- Keeps a ball bearing in the side of a robot's forearm, where it supports the wrist.
- Bearing: 55 x 72 x 9 mm, its outer face flush with the forearm's side. The outer ring's face reaches from 72 mm down to 67 mm across; everything inside that turns or is a seal.
- Forearm: a flat face round the bearing, four M4 threads on an 83 mm circle at 45°.
- A toothed belt runs 7 mm above that face.
- Side load, if the wrist is pushed along its axis: 250 N.
- Under a closed cover, with some grease.
- Yearly need: 300.

Only the bearing's outer ring may be touched, and that leaves a strip 2.5 mm wide to press on. A flat ring bored to 67 mm covers exactly that strip and leaves the seal and the inner ring free.

It is 94 mm across outside, which gives the screw heads on their 83 mm circle metal all round. The four holes are 4.5 mm.

The belt limits the height. A 2 mm sheet and a low button head of 2.2 mm add up to 4.2, so 2.8 mm stay free under the belt. The load is no trouble for that sheet: 250 N over four screws is some 63 N each, with the bearing's edge only 5.5 mm inside the screw circle.

The part has no bend and no thread, so it is laser-cut from S235. Zinc plating keeps it from rusting beside the bearing.

CAD program (build123d, mm):

```python
"""Bearing cap."""

import math
from typing import NamedTuple
from build123d import *

FOREARM_LENGTH = 770
PITCH = {3: 0.5, 4: 0.7, 5: 0.8, 6: 1.0, 8: 1.25, 10: 1.5, 12: 1.75, 16: 1.5, 25: 1.5, 36: 1.5}  # from 16: fine, for plugs and glands
CLEARANCE = {3: 3.4, 4: 4.5, 5: 5.5, 6: 6.6, 8: 9, 10: 11, 12: 13.5}


class Holes(NamedTuple):
    """Like holes in a face, whose normal points out of the metal. kind: "through", "blind", "reamed", "tapped" or "tapped through"."""
    face: Plane
    points: list
    d: float
    depth: float
    kind: str = "through"
    sink: tuple = ()  # a counterbore: diameter, depth

    @property
    def drilled(self):
        """How deep the drill's full diameter goes."""
        return self.depth + {"tapped": 2 * PITCH.get(self.d, 0), "reamed": 1.5}.get(self.kind, 0)


class Bore(NamedTuple):
    """A stepped bore with a lead-in: (diameter, depth from the face), the widest first."""
    face: Plane
    steps: list


def far(y, x=0, z=0):
    return Plane((x, y, z), (1, 0, 0), (0, 1, 0))


def polar(r, angle, x=0, y=0):
    return (x + r * math.cos(math.radians(angle)), y + r * math.sin(math.radians(angle)))


def circle_of(d, count, start=0.0):
    return [polar(d / 2, start + 360 * k / count) for k in range(count)]


SIDE_Y = 66
LAND_Y = (53, 46.5)
SUPPORT_SEAT = Bore(far(SIDE_Y, FOREARM_LENGTH), [(72, 9), (68, 17.5), (63, SIDE_Y - LAND_Y[1])])  # bearing, lip seal
CAP_HOLES = Holes(SUPPORT_SEAT.face, circle_of(83, 4, 45), 4, 8, "tapped")
BEARING_CAP = (94, 67, 2)  # outside, inside, thick

with BuildPart() as cap:
    with BuildSketch():
        Circle(BEARING_CAP[0] / 2)
        Circle(BEARING_CAP[1] / 2, mode=Mode.SUBTRACT)
        with Locations(*CAP_HOLES.points):
            Circle(CLEARANCE[4] / 2, mode=Mode.SUBTRACT)
    extrude(amount=BEARING_CAP[2])

result = cap.part
```
